This is the head of the vise screw: it takes the handle, turns the screw and pushes the jaw shut.

Datum is the face that pushes. It bears on a steel washer, 66 mm outside and 31 mm bore, lying 2 mm below the jaw's front in a 74 mm square recess. The screw has a 30 mm shank that ends at the datum, then a spigot 24.95 mm in diameter and 29 mm long that enters your part. The spigot can be machined with it. The handle is an 18 mm steel bar that must slide through freely, square to the screw, with at least 25 mm between it and the jaw for fingers.

A hard heave puts 16 kN of pull and up to 105 N·m through the joint to the screw. The jobbing shop turns 60 a year.

The pull tries to draw the spigot out while the handle twists it, so one cross pin carries both. A 10 mm grooved pin passes through hub and spigot, 15 mm from the pushing face. Each shear plane sees 8 kN of pull and 105,000 / 25 = 4.2 kN from the torque, together about 115 MPa. The hole is drilled and reamed with the screw in place, so that the two line up.

The hub is C45, turned from 60 mm bar and blackened. A 58 mm collar, 8 mm thick, spreads the push over the washer and clears the recess. Collar face and 25 mm socket are cut in one chucking, so they run square.

Behind it, the body is 50 mm across. The 18.5 mm handle hole is 42 mm from the datum, which leaves 31 mm for fingers and nearly 13 mm of steel between the two cross holes.

The model, in FreeCAD:

```python
"""Screw hub."""

import FreeCAD as App
import Part
from FreeCAD import Vector

EDGE = 1
COLLAR_D, COLLAR_T, HUB_D, HUB_L, HUB_EDGE = 58, 8, 50, 64, 3
BUTTON_D, BUTTON_STEP, BUTTON_H = 36, 2, 2  # on the end of the hub
SOCKET_D = 25
SOCKET_DEPTH = 30
HUB_PIN_D, HUB_PIN_AT = 10, 15  # grooved pin ISO 8740, drilled and reamed through both together
HANDLE_HOLE_D = 18.5
HANDLE_AT = 42

collar = Part.makeCylinder(COLLAR_D / 2, COLLAR_T, Vector(0, 0, -COLLAR_T))
bottom_edge = min(collar.Edges, key=lambda e: e.CenterOfMass.z)
collar = collar.makeFillet(HUB_EDGE, [bottom_edge])

# The button's domed end is a cap of a large sphere
button_l = HUB_L + BUTTON_STEP + BUTTON_H
dome_r = ((BUTTON_D / 2) ** 2 + BUTTON_H**2) / (2 * BUTTON_H)
dome = Part.makeSphere(dome_r, Vector(0, 0, dome_r - button_l))
button = Part.makeCylinder(BUTTON_D / 2, button_l, Vector(0, 0, -button_l)).common(dome)

hub = Part.makeCylinder(HUB_D / 2, HUB_L, Vector(0, 0, -HUB_L))
bottom_edge = min(hub.Edges, key=lambda e: e.CenterOfMass.z)
hub = hub.makeFillet(HUB_EDGE, [bottom_edge])
hub = hub.fuse(collar).fuse(button)

socket = Part.makeCylinder(SOCKET_D / 2, SOCKET_DEPTH, Vector(0, 0, -SOCKET_DEPTH))
hub = hub.cut(socket).removeSplitter()
top_edges = [e for e in hub.Edges if abs(e.CenterOfMass.z) < 1e-4]
hub = hub.makeChamfer(EDGE, top_edges)

handle_hole = Part.makeCylinder(
    HANDLE_HOLE_D / 2, 2 * COLLAR_D, Vector(0, -COLLAR_D, -HANDLE_AT), Vector(0, 1, 0)
)
pin_hole = Part.makeCylinder(
    HUB_PIN_D / 2, 2 * COLLAR_D, Vector(0, -COLLAR_D, -HUB_PIN_AT), Vector(0, 1, 0)
)

result = hub.cut(handle_hole).cut(pin_hole)
Part.show(result)
```
